A 1 mm gel is cast between two plates and run upright. This is the inner plate: it must let the upper buffer touch the gel's top edge, and it closes the side of the buffer trough. Heights are from its lower edge, widths from its middle.

- Outer plate: 338 x 120 x 3 mm, edges flush with this one. The clamps expect 7 mm over both plates and the gel.
- Spacers between the plates: from 154 to 168.5 mm either side, full height.
- Tank guides: 169.8 mm either side.
- Comb: 305 mm over its teeth, which form wells 7 mm deep. At least 85 mm of gel must remain below them.
- Seal on the inner face: level at 92 mm, rising at 161 mm either side up to the buffer's spill level at 112 mm.
- Clamps press with 29 N along each spacer.
- Up to 30 W leaves through 308 x 76 mm of the plate.
- Wiped with ethanol; handled wet with bare hands.
- 4,000 a year, two per tank.

Buffer reaches the gel through a notch in the top edge, 308 mm wide and 15 mm deep. The width matches the clear space between the spacers and leaves 1.5 mm beside the comb's end teeth. The gel then stands 105 mm high, with 98 mm below the wells.

The notch leaves two ears, each 15 mm wide. The seal's legs run up near the middle of them, and its level run passes 13 mm below the notch. The ears rise to 120 mm, 8 mm above the spill level.

Soda-lime glass is flat, stiff and unharmed by ethanol. At 3 mm it completes the 7 mm stack and costs little cooling: 30 W x 0.003 m / (1 W/mK x 0.0234 m²) is about 4 K.

The plate is cut from sheet and its edges are ground. Inner notch corners have a 4 mm radius, because a sharp corner in glass starts a crack when an ear is knocked. Outer corners are rounded to 1 mm, and 0.3 mm arrises protect hands and the seal.

The model, in FreeCAD:

```python
"""Notched plate."""

import FreeCAD as App
import Part
from FreeCAD import Vector

GLASS_X = 169
GLASS_HIGH = 120
GLASS_T = 3
ARRIS = 0.3
GEL_X = 154
GEL_HIGH = 105


def corners(shape, *points):
    return [min(shape.Edges, key=lambda e: e.CenterOfMass.distanceToPoint(Vector(*point, thickness / 2))) for point in points]


PLAIN_PLATE = [(-GLASS_X, 0, 1), (GLASS_X, 0, 1), (GLASS_X, GLASS_HIGH, 1), (-GLASS_X, GLASS_HIGH, 1)]
NOTCHED_PLATE = [*PLAIN_PLATE[:3], (GEL_X, GLASS_HIGH, 1), (GEL_X, GEL_HIGH, 4), (-GEL_X, GEL_HIGH, 4), (-GEL_X, GLASS_HIGH, 1), PLAIN_PLATE[3]]
outline = NOTCHED_PLATE
thickness = GLASS_T
arris = ARRIS

points = [Vector(x, y, 0) for x, y, radius in outline]
sketch = Part.Face(Part.makePolygon(points + points[:1]))
sheet = sketch.extrude(Vector(0, 0, thickness))
for x, y, radius in outline:
    sheet = sheet.makeFillet(radius, corners(sheet, (x, y)))
sheet = sheet.makeChamfer(arris, [e for e in sheet.Edges if e.BoundBox.ZLength < 0.1])

result = sheet
Part.show(result)
```
